- Holds two motor leads to the outside of a steel cover, so that a 30 N pull never reaches their soldered ends.
- The leads are 2.2 mm across each, side by side in a soft PVC sleeve with a 0.5 mm wall: 5.4 mm over the pair.
- They pass in a straight line 11.5 mm from the axis of an M3 cover screw, which is the only fixing available. Its pan head is 5.6 mm across.
- The cover is flat there, and the leads run just outside it.
- The leads are threaded through before the screw is tightened, by hand.
- The insulation must not be cut. Dry indoor use.
- 50,000 a year.

An open hook would let the leads slip out, so this is a closed loop whose two leaves share the one screw. Spread, it takes the leads; tightened, the screw draws the leaves together and grips.

The loop is 4.4 mm across inside, and the sleeved pair is 5.4 mm. That 1 mm of squeeze is what resists the pull.

Mild steel strip, 0.6 mm thick and 6.6 mm wide, is pierced, blanked and looped round a mandrel. It is soft enough to spread by hand and is zinc plated afterwards. The upper leaf steps down beside the loop with an inside radius of 0.8 mm, so both leaves lie flat under the head, 1.2 mm together. The hole is 3.4 mm and the ends are rounded.

So are both edges on the loop's inside: left square, as blanked, they could cut the squeezed sleeve's 0.5 mm wall under a pull, where it enters and leaves. They have a 0.2 mm radius, coined in the strip before it is looped, which ends under the upper leaf's step, where the sleeve doesn't reach.

At 30 N the pull tries to turn the clip with 30 × 11.5 = 345 N mm. Only the screw's friction resists that, so it needs a pull test.

The part in FreeCAD (millimetres):

```python
"""Lead clip. A P-clip, whose screw draws both leaves together. They lie on z = 0, the cover's outer face, and the loop rises to +z, away from the cover; the screw's axis is x = y = 0."""

import math

import FreeCAD as App
import Part
from FreeCAD import Vector

COVER_HOLES = [(-27, -25.7), (27, -25.7), (-4, 48.1)]  # M3
CLIP_SCREW = COVER_HOLES[2]
M3_CLEAR = 3.4
LEAD_D = 2.2
CLIP_THICK, CLIP_WIDTH, CLIP_R = 0.6, 6.6, 0.8
CLIP_EDGE = 0.2  # coined on both edges inside the loop, so that they don't cut the sleeve
CLIP_LOOP_R = LEAD_D  # a closed loop, which sleeve and leads fill: it squeezes them by 1, whichever way they lie
SLEEVE_X = 7.5

CLIP_REACH = SLEEVE_X - CLIP_SCREW[0]
CLIP_WALL = CLIP_LOOP_R - CLIP_THICK - CLIP_R
CLIP_LEAF = CLIP_REACH - CLIP_LOOP_R - CLIP_THICK - CLIP_R

LOOP_Z = CLIP_LOOP_R + CLIP_THICK  # the loop's centre
BEND_Z = LOOP_Z - CLIP_WALL  # the centre of the bend from wall to upper leaf


def point(x, z):
    """A point on the clip's side at -y."""
    return Vector(x, -CLIP_WIDTH / 2, z)


def line(start, end):
    return Part.LineSegment(point(*start), point(*end)).toShape()


def loop_arc(r):
    """Three quarters of a turn, from the foot over the top to the wall."""
    return Part.Arc(
        point(CLIP_REACH, LOOP_Z - r),
        point(CLIP_REACH + r, LOOP_Z),
        point(CLIP_REACH - r, LOOP_Z),
    ).toShape()


def bend_arc(r):
    """A quarter turn, from the wall to the upper leaf."""
    d = r * math.sqrt(0.5)
    return Part.Arc(
        point(CLIP_LEAF + r, BEND_Z),
        point(CLIP_LEAF + d, BEND_Z - d),
        point(CLIP_LEAF, BEND_Z - r),
    ).toShape()


def prism(edges):
    """The outline, extruded over the clip's width."""
    return Part.Face(Part.Wire(edges)).extrude(Vector(0, CLIP_WIDTH, 0))


end_x = -CLIP_WIDTH / 2
wall_x = CLIP_LEAF + CLIP_R
outside = prism([
    line((end_x, 0), (CLIP_REACH, 0)),
    loop_arc(CLIP_LOOP_R + CLIP_THICK),
    line((wall_x, LOOP_Z), (wall_x, BEND_Z)),
    bend_arc(CLIP_R),
    line((CLIP_LEAF, 2 * CLIP_THICK), (end_x, 2 * CLIP_THICK)),
    line((end_x, 2 * CLIP_THICK), (end_x, 0)),
])
inside = prism([
    line((CLIP_LEAF, CLIP_THICK), (CLIP_REACH, CLIP_THICK)),
    loop_arc(CLIP_LOOP_R),
    line((wall_x + CLIP_THICK, LOOP_Z), (wall_x + CLIP_THICK, BEND_Z)),
    bend_arc(CLIP_R + CLIP_THICK),
])
clip = outside.cut(inside)

corners = [e for e in clip.Edges if e.BoundBox.XMax < end_x + 0.01 and e.BoundBox.ZLength > CLIP_THICK]
clip = clip.makeFillet(CLIP_WIDTH / 2 - 0.8, corners)
clip = clip.cut(Part.makeCylinder(M3_CLEAR / 2, 6 * CLIP_THICK, Vector(0, 0, -3 * CLIP_THICK)))

# The loop is rounded apart from the leaves: from its inner arcs the fillet runs on both ways, and ends under the bend, where no sleeve reaches
neck = CLIP_LEAF + CLIP_R / 2
beyond = Part.makeBox(20, 20, 20, Vector(neck, -10, -5))
eye = clip.common(beyond).Solids[0]
arcs = [e for e in eye.Edges if isinstance(e.Curve, Part.Circle) and abs(e.Curve.Radius - CLIP_LOOP_R) < 0.001]
eye = eye.makeFillet(CLIP_EDGE, arcs)
clip = clip.cut(beyond).fuse(eye).removeSplitter()

result = clip
Part.show(result)
```
